Behind this cover at a pallet carrier's rear lie the battery switch and the brake release, so a hand must open it without tools. Positions: x outward from the chassis rail's outer face, y from the carrier's middle, z from the ground.

- Rail: M6 threads at y ±140, z 193.
- A laser scanner at one rear corner looks along the rear on a line at x 8, z 200. Everything outward of that line must stay clear at that height.
- A light strip, 440 long, 20 deep and 8 high, must shine to the rear. It needs a way in for its lead.
- Corner covers begin at y ±240 and reach out to x 75.
- An edge strip above has its underside at z 282. Ground clearance is 27.
- Indoor use, with knocks from pallets and feet.
- Yearly need: 60.

The scan line runs only 8 mm outside the rail, while the cover should stand far out to protect what is behind it. So the sheet folds in to form a groove. I laser cut it from 2 mm DC01, bend it four times and powder coat it.

The lower face lies at x 65, the groove's floor at x 2. The groove is open from z 166 to 218. The light strip hangs from its ceiling and ends 10 above the scan line. A 6 mm hole in that ceiling passes the lead.

The groove's floor rests on the rail, so two 6.6 mm holes there take thumbscrews straight into its threads. Heads 5 high stop 1 mm short of the scan line, which is the tightest place.

The groove is deeper than it is high, so the bend that closes it needs a gooseneck punch. That bend comes last, since a closed groove leaves the die no room at the outer two. At 476 wide the hatch clears each corner cover by 2.

The model, in build123d:

```python
"""Rear hatch."""

from functools import cache
from build123d import *

HERE = Location()
TO_MINUS_Y = Rot(90, 0, 0)
TO_PLUS_X = Rot(0, 90, 0)
CLEAR = {2.5: 2.9, 3: 3.4, 4: 4.5, 5: 5.5, 6: 6.6, 8: 9, 10: 11, 12: 13, 16: 17.5}


def rod(d, z0, z1, at=HERE):
    return Solid.make_cylinder(d / 2, abs(z1 - z0), Plane((0, 0, min(z0, z1)))).moved(at)


def outline(corners):
    """A face in XY from corners (x, y), or (x, y, radius) where they are rounded."""
    with BuildSketch() as sketch:
        with BuildLine():
            Polyline([c[:2] for c in corners], close=True)
        make_face()
        for x, y, radius in (c for c in corners if len(c) > 2):
            fillet(sketch.vertices().sort_by_distance((x, y, 0))[0], radius)
    return sketch.sketch.face()


def prism(corners, z0, z1, at=HERE):
    return Solid.extrude(outline(corners).moved(Pos(0, 0, z0)), (0, 0, z1 - z0)).moved(at)


def strip(path, t, radius):
    """The corners of a band t thick to the left of a path; a corner's third number is its inner radius, where that differs."""
    points = [Vector(*p[:2]) for p in path]
    ways = [(b - a).normalized() for a, b in zip(points, points[1:])]
    lefts = [Vector(-w.Y, w.X) for w in ways]
    near, far = [tuple(path[0])], [tuple(points[0] + lefts[0] * t)[:2]]
    for k, p in enumerate(points[1:-1]):
        turns_left, r = ways[k].cross(ways[k + 1]).Z > 0, (*path[k + 1], radius)[2]
        q = p + (lefts[k] + lefts[k + 1]) * (t / (1 + lefts[k].dot(lefts[k + 1])))
        near.append((p.X, p.Y, r + t * turns_left))
        far.append((q.X, q.Y, r + t * (not turns_left)))
    return [*near, tuple(path[-1]), tuple(points[-1] + lefts[-1] * t)[:2], *far[::-1]]


def bent(path, t, radius, z0, z1, at=HERE):
    """Sheet bent along z: one face runs through the corners of path, and the metal lies to its left."""
    return prism(strip(path, t, radius), z0, z1, at)


def cut(*tools):
    """Takes the bodies off the part that is being built."""
    add(list(tools), mode=Mode.SUBTRACT)


def pierce(places, d, depth):
    """Plain round holes, as a laser or a printer leaves them."""
    cut(*[rod(d, -depth - 0.5, 0.5, at) for at in places])


FRONT_FACE = TO_MINUS_Y  # a sheet that faces the viewer: its y is z
CARRIER_X = 455
GROUND_GAP = 27
CORNER = 215
HATCH_T = 2
SCAN_GAP = (166, 218)
RIM_Z = 282
RAIL_Z = 193
SCAN_DEPTH = 63
CORNER_X = CARRIER_X - CORNER
END_LATCHES = (-140, 140)


def latches(ys):
    return [Pos(-SCAN_DEPTH, y, RAIL_Z) * TO_PLUS_X for y in ys]


STRIP_LEAD = Pos(-22, 0, SCAN_GAP[1] + HATCH_T)


def hatch(half, latch_ys, more=()):
    """Its lower face is at x = 0, which is 65 out from the rail, and looks toward +x; the groove is the scanner's line of sight."""
    low, high = SCAN_GAP
    with BuildPart() as part:
        add(bent([(0, GROUND_GAP + 3), (0, low), (-SCAN_DEPTH, low), (-SCAN_DEPTH, high), (-6, high), (-6, RIM_Z - 1)], HATCH_T, 2, -half, half, FRONT_FACE))
        pierce(latches(latch_ys), CLEAR[6], HATCH_T)
        pierce([STRIP_LEAD], 6, HATCH_T)
        for places, d in more:
            pierce(places, d, HATCH_T)
    return part.part


@cache
def make_rear_hatch():
    return hatch(CORNER_X - 2, END_LATCHES)


result = make_rear_hatch()
```
